- Stub axle on the idle side of a drone's camera gimbal; the tilt motor holds the other side.
- Datum: the outer face of the camera's side plate, which is 3 thick and has an 8 mm reamed hole.
- The axle stands square on that face and turns with the plate. A screw from the plate's inner side holds it.
- Bearing 6800 (10 x 19 x 5): its near face lies 27 from the datum. Its inner ring is bonded on with retaining compound.
- Load: 30 N across the bearing in a hard landing; 126° of slow swing.
- Rain and dust, with no cover.
- The axle must not rub on the bearing's outer ring.
- 60 a year.

It is a small round piece that has to hold two diameters in line, out in the rain. I turn it from 303 stainless, which cuts cleanly and needs no coating on its fits, only passivating.

A pilot of 7.96, 2.5 long, centres it in the plate's 8 mm hole without coming through the 3 mm plate. The 12 mm shank gives a shoulder that stands it square. An M5 thread, 13 deep, takes the screw.

The bearing seat is 9.97 across, which leaves 0.03 for the retaining compound, and 5.5 long, so its end chamfer lies outside the ring. The shank ends at 27 as a shoulder for the inner ring; at 12 across it stays clear of the outer one.

30 N in the bearing's middle, 29.5 out, gives 0.9 N m at the plate, or about 5 MPa in the drilled shank. Its size thus comes from the shoulders, not from strength.

The model, in FreeCAD:

```python
"""Tilt axle."""

import FreeCAD as App
import Part
from FreeCAD import Vector

STOP_L = 30
CHEEK_T = 3
RAIL_GAP = STOP_L - CHEEK_T + 0.5
AXLE_PILOT, AXLE_TAP = 8, 13
AXLE_OUT = [(AXLE_PILOT - 0.04, -2.5, 0.3), (AXLE_PILOT - 0.04, 0), (12, 0), (12, RAIL_GAP - 0.5), (9.97, RAIL_GAP - 0.5), (9.97, RAIL_GAP + 5, 0.5)]


def chamfered(outside, inside):
    """The closed half section (radius, z) of a turned piece, with its chamfers."""
    loop, points = [*outside, *reversed(inside)], []
    for before, here, after in zip(loop[-1:] + loop, loop, loop[1:] + loop[:1]):
        spot = Vector(here[0] / 2, 0, here[1])
        if len(here) > 2:
            points += [spot + (Vector(p[0] / 2, 0, p[1]) - spot).normalize() * here[2] for p in (before, after)]
        else:
            points.append(spot)
    return points + points[:1]


outside = AXLE_OUT
inside = [(5, -2.5), (5, AXLE_TAP - 2.5), (0, AXLE_TAP - 2.5), (0, AXLE_OUT[-1][1])]

profile = Part.Face(Part.makePolygon(chamfered(outside, inside)))
result = profile.revolve(Vector(0, 0, 0), Vector(0, 0, 1), 360)
Part.show(result)
```
